The lower end of a gas spring needs a fixed pivot beside the base of a tilting machine-tool table. The post stands out sideways from a lug on the base and carries that pivot.

- Lug: grey iron with a flat machined face, the datum, and an M24 thread 42 mm deep.
- Pivot screw: M16, 18 mm of thread, in line with the M24. Its shoulder seats 61 mm from the lug.
- Spring eye: its middle lies 8 mm beyond that seat.
- Load: up to 3,900 N square to the post; the spring swings about 11° each way.
- Room: the spring's 40 mm tube comes within 28 mm of the pivot's axis, and reaches back to 49 mm from the lug.
- It must stay tight under machining vibration, and can be reached with a spanner before the hood goes on.
- Coolant mist gets in.
- 50 a year.

The spring pushes 61 + 8 = 69 mm from the lug, so the root of the post sees 3,900 × 0.069 = 269 N m. The weakest section is the thread relief, 19.6 mm across. If the clamped seat gave no help, the stress there would be 269,000 / 739 = 364 MPa. That is too near the yield of plain carbon steel, so I use 42CrMo4.

The post is sawn from 41 mm hexagon bar and turned at both ends. The hexagon stays for 20 mm at the lug: it is the spanner's grip and a broad seat, and needs no milling. The relief behind it lets the seat close on the iron.

From there the body is 38 mm round. The spring's tube comes within 28 mm of the pivot's axis, so 28 - 19 = 9 mm remain. The end tapers to 28 mm and has an M16 thread 25 mm deep, more than the screw's 18. The surface is blackened.

CAD program (build123d, mm):

```python
"""Anchor post."""

from math import radians, tan
from build123d import *

DRILL_POINT = 118
BASE_X = 668
CRADLE_X = 461
CRANK_T = 18
POST_FLATS, POST_HEAD, POST_THREAD, POST_STUD, PIVOT_THREAD = 41, 20, 24, 36, 16
SUPPORT_END_U = 250
PIN_X = CRADLE_X + SUPPORT_END_U + CRANK_T
PITCH = {3: 0.5, 4: 0.7, 5: 0.8, 6: 1, 8: 1.25, 10: 1.5, 12: 1.75, 16: 2, 24: 3}
UP = (0, 0, 1)
POST_PIN = Pos(0, 0, PIN_X - BASE_X)


def turned(*points, mode=Mode.ADD):
    """A profile of (radius, z), revolved about z; a third number chamfers that corner."""
    with BuildSketch(Plane.XZ) as profile:
        Polygon(*(p[:2] for p in points), align=None)
        for r, z, size in (p for p in points if len(p) > 2 and p[2]):
            chamfer(profile.vertices().sort_by_distance((r, z))[0], size)
    revolve(profile.sketch, Axis.Z, mode=mode)


def along_z(shape, z0, z1, mode=Mode.ADD):
    extrude(Plane.XY.offset(z0) * shape, z1 - z0, dir=UP, mode=mode)


def tap(places, size, depth, pitch=None):
    """A blind thread; the core hole goes two pitches further and ends in the drill's point."""
    pitch = pitch or PITCH[size]
    core, floor = round(size - pitch, 1) / 2, -depth - 2 * pitch
    with BuildPart() as hole:
        turned((0, 0), (size / 2, 0), (size / 2, -depth), (core, -depth - pitch / 2), (core, floor), (0, floor - core / tan(radians(DRILL_POINT / 2))))
    with Locations(*places):
        add(hole.part, mode=Mode.SUBTRACT)


def hexagon(flats, z0, z1, mode=Mode.ADD):
    with BuildSketch() as shape:
        RegularPolygon(flats / 2, 6, major_radius=False)
    along_z(shape.sketch, z0, z1, mode)


length, stud, relief = PIN_X - BASE_X, POST_THREAD / 2, POST_THREAD / 2 - 2.2
with BuildPart() as post:
    hexagon(POST_FLATS, 0, POST_HEAD)
    turned((0, -POST_STUD), (stud, -POST_STUD, 2), (stud, -8), (relief, -5.8), (relief, 0), (19, 0), (19, length - 8), (14, length), (0, length))
    tap([POST_PIN], PIVOT_THREAD, 25)

result = post.part
```
